A robot lifts full bottle crates by their rims, from inside. This plate joins the gripper's parts to the arm. The datum is the mount's centre on the plate's top; y runs along the crate.

The mount is 110 across, with a 50 spigot 6 long, six M8 screws that come from below on an 80 circle, the first at 30 degrees from x, and an 8 mm dowel at x -40. Two air cylinders, 120 wide, hang underneath and push outward. Each has four M8 threads in its top, 64 x 44, centred at y ±91.5. A valve terminal stands on top, held from above by two M6 screws at (±58, -190).

The claws hold the rim 190 from the centre and 82 below the plate's underside, and each side pushes with 750 N. A full crate is 20 kg; reckon with three times its weight. The arm's load is limited, so keep it light. Splash; 60 a year.

The plate works in bending: the squeeze and the crate's weight both pull its ends down. The squeeze gives 750 x 0.09 = 67 N m. Half a crate at three times its weight gives 294 x 0.19 = 56.

The weakest section runs across the middle, where the spigot's bore and the dowel leave 140 - 50 - 8 = 82 of width. At 15 thick that is 123,000 / (82 x 15² / 6) = 40 MPa, easy for 6061-T6. The plate weighs about 2.2 kg; in steel it would be near 6.5.

The cylinders' screws come from above. Their heads sink 9 deep, which leaves 6 under each head and a clear top. The valve screws also come from above, so they get threads in the plate. Its 140 width leaves 12 outside them, and its 420 length carries the plate past them.

The outline is laser cut. Spigot bore, dowel hole and screw holes are then machined on the mill, so that the gripper sits square to the arm.

CAD program (CadQuery, mm):

```python
"""Gripper plate. The origin is the mount's centre on the plate's top, and z points down."""

import math
import cadquery as cq

CLEARANCE = {8: 9.0}
COUNTERBORE = {8: 15}
DRILL_POINT = 140
LEAD_IN = 0.8  # chamfer at the mouth of every seat


def grid(length, width):
    return [(u * length / 2, v * width / 2) for u, v in ((1, 1), (-1, 1), (-1, -1), (1, -1))]


FLANGE_RECESS = 50
FLANGE_CIRCLE = 80
TOOL_PLATE_T = 15
DOWEL_D, DOWEL_DEPTH = 8.02, 9
GRIPPER_W, GRIPPER_L, TOOL_PLATE_R = 140, 420, 10
CYLINDER_FRONT = -13
CYLINDER_SPOTS = grid(64, 44)
CYLINDER_LENGTH = 69
JAW_Y = 139
GRIPPER_CYLINDER_HOLES = [
    (u, side * (JAW_Y + CYLINDER_FRONT - CYLINDER_LENGTH / 2 + v))
    for side in (1, -1)
    for u, v in CYLINDER_SPOTS
]
VALVE_SPOTS = [(-58, 0), (58, 0)]
VALVE_Y = 190


def mouth(y=0):
    """The face at z = 0, looking out of the plate."""
    return cq.Plane(origin=(0, y, 0), xDir=(1, 0, 0), normal=(0, 0, -1))


plate = (
    cq.Workplane("XY")
    .rect(GRIPPER_W, GRIPPER_L)
    .extrude(TOOL_PLATE_T)
    .edges("|Z")
    .fillet(TOOL_PLATE_R)
)

# Seat for the flange's recess
plate = (
    plate.copyWorkplane(cq.Workplane(mouth()))
    .hole(FLANGE_RECESS)
    .faces("<Z")
    .edges(cq.selectors.RadiusNthSelector(-1))
    .chamfer(LEAD_IN)
)

# Flange screws
plate = (
    plate.copyWorkplane(cq.Workplane(mouth()))
    .polarArray(FLANGE_CIRCLE / 2, 30, 360, 6)
    .hole(CLEARANCE[8])
)

# Blind dowel hole, drilled 1 past the reamed depth
r, end = DOWEL_D / 2, DOWEL_DEPTH + 1
dowel = (
    cq.Workplane("XZ")
    .polyline([(0, 0), (r, 0), (r, end), (0, end + r / math.tan(math.radians(DRILL_POINT / 2)))])
    .close()
    .revolve(360, (0, 0, 0), (0, 1, 0))
    .translate((-FLANGE_CIRCLE / 2, 0, 0))
)
plate = plate.cut(dowel)

# Cylinder screws
plate = (
    plate.copyWorkplane(cq.Workplane(mouth()))
    .pushPoints(GRIPPER_CYLINDER_HOLES)
    .cboreHole(CLEARANCE[8], COUNTERBORE[8], 9)
)

# Valve threads stand at their major diameter
plate = (
    plate.copyWorkplane(cq.Workplane(mouth(-VALVE_Y)))
    .pushPoints(VALVE_SPOTS)
    .hole(6)
)

result = plate
```
